Drinks get spilt in a delivery robot's cargo bay, and drips may land on the steel deck below it. The deck has an opening over the electronics. Keep water on the deck from running into it.

Datum: deck centre, y rearward. The opening is 126 mm wide from y −68 to 138, then narrows to 96 mm by y 146 and ends at y 203. Two small cable-tie slots lie just ahead of it, between x −15 and −1 and between y −84 and −76; they need the same protection.

Room: a bridge's legs stand at x ±72 near y 4, bracket feet begin at x ±56.5 from y 152 to 174, and the bay's floor is 44 mm above the deck. The boards are lifted out through the opening in service. No load. 1,000 a year.

Drips need only a low dam that seals to the deck all the way round. Self-adhesive closed-cell foam does both: it absorbs no water, and follows the coated steel without a separate sealant.

It is one closed ring, die-cut from 6 mm sheet, so there is no joint to leak. A steel-rule die suits a flat outline like this.

The inner edge follows the opening exactly, which leaves the full width free for lifting out the boards. In front the ring runs on round the tie slots as a 34 mm wide bay.

The band is 6 mm wide. That puts its outside at x ±69 beside the bridge, 3 mm clear of the legs, and at x ±54 beside the bracket feet, 2.5 mm clear. Being as wide as it is high, it stands up by itself.

CAD program (OpenSCAD, mm):

```openscad
// Deck kerb. Closed-cell foam round the deck's opening and tie slots: what drips from the cargo bay stays off the electrics.

$fn = 96;

DECK_OPENING = [[63, -68, 6], [63, 138, 6], [48, 146, 12], [48, 203, 6]];
KERB_W = 6;
PAD_T = 6;
eps = 0.01;

function symmetric(half) = concat(
    half,
    [for (i = [len(half) - 1 : -1 : 0]) [-half[i][0], half[i][1], half[i][2]]]
);

// Arc points round corner p, between its neighbours a and b.
// The radius is negative at an inner corner.
function corner_arc(a, p, b, radius, grow) =
    let (
        u = [p[0] - a[0], p[1] - a[1]],
        v = [b[0] - p[0], b[1] - p[1]],
        turn = atan2(cross(u, v), u * v),
        start = atan2(u[1], u[0]) - 90,
        r = sign(turn) * radius,
        n1 = [cos(start), sin(start)],
        n2 = [cos(start + turn), sin(start + turn)],
        centre = [p[0], p[1]] - r * (n1 + n2) / (1 + n1 * n2),
        steps = ceil($fn * abs(turn) / 360)
    )
    [for (i = [0 : steps])
        let (t = start + turn * i / steps)
        centre + (r + grow) * [cos(t), sin(t)]];

// A face from counterclockwise corners [u, v, radius].
module outline(corners, grow = 0) {
    n = len(corners);
    polygon([
        for (i = [0 : n - 1])
            each corner_arc(corners[(i + n - 1) % n], corners[i],
                            corners[(i + 1) % n], corners[i][2], grow)
    ]);
}

rim = symmetric(concat([[17, -87, 3], [17, DECK_OPENING[0][1], 9]], DECK_OPENING));

difference() {
    linear_extrude(height = PAD_T)
        outline(rim, KERB_W);
    translate([0, 0, -eps])
        linear_extrude(height = PAD_T + 2 * eps)
            outline(rim);
}
```
